Join a hydraulic motor to the slurry pump below it. Heights are from the shoulder of the pump's shaft.

| Neighbour | Interface |
|---|---|
| Pump shaft | 20 mm diameter, from 0 to 25 |
| Motor shaft | 20 mm diameter, from 26 up to its shoulder at 51.3 |
| Keys | 6 × 6 × 18 in each shaft, in line, 2.5 mm proud |
| Motor housing, stands still | face at 51, with a 30.1 mm bore round the shaft |
| Surrounding bore, stands still | 42 mm diameter |

It turns at 2,900 rpm with 32 N m, 37 at peak, in an oil bath. Housings centre both shafts on one axis. The motor must lift straight off, and no axial force may pass between the shafts. Yearly need: 30.

The shafts are centred by their housings, so a rigid keyed sleeve will do; a flexible coupling wouldn't fit the 42 mm bore as easily.

The keys decide the material. At 37 N m each bears 37,000 / 10 = 3.7 kN on about 12 × 2.5 mm of straight flank, or 123 MPa. That is high for mild steel, so the sleeve is 42CrMo4, turned from bar. One keyway, broached right through, serves both keys.

At 34 mm outside diameter it leaves 4.2 mm of wall over the keyway and 4 mm to the bore around it. It is 50 mm long, so it floats 1.3 mm between the shoulders, passes no thrust and needs no screw.

Floated right up, its end would touch the motor's housing, since 34 mm is wider than the 30.1 mm bore. A 3 mm chamfer on that end keeps about 0.5 mm clear. It is blackened, enough in oil.

CAD program (FreeCAD, mm):

```python
"""Coupling, with the motor's end up. The pump shaft's shoulder, from which the brief's heights run, is at z = 154."""

import FreeCAD as App
import Part
from FreeCAD import Vector

PUMP_KEYWAY = (6, 12.8)
DRIVE_D = 20
COUPLING_D = 34
COUPLING_Z = (154, 204)
COUPLING_NOSE = 3


def keyed_bore(d, width, to, z0, z1):
    bore = Part.makeCylinder(d / 2, z1 - z0, Vector(0, 0, z0))
    keyway = Part.makeBox(to, width, z1 - z0, Vector(0, -width / 2, z0))
    return bore.fuse(keyway).removeSplitter()


coupling = Part.makeCylinder(COUPLING_D / 2, COUPLING_Z[1] - COUPLING_Z[0], Vector(0, 0, COUPLING_Z[0]))
coupling = coupling.makeChamfer(0.5, [e for e in coupling.Edges if abs(e.CenterOfMass.z - COUPLING_Z[0]) < 0.01])
coupling = coupling.makeChamfer(COUPLING_NOSE, [e for e in coupling.Edges if abs(e.CenterOfMass.z - COUPLING_Z[1]) < 0.01])
coupling = coupling.cut(keyed_bore(DRIVE_D, *PUMP_KEYWAY, *COUPLING_Z))

result = coupling
Part.show(result)
```
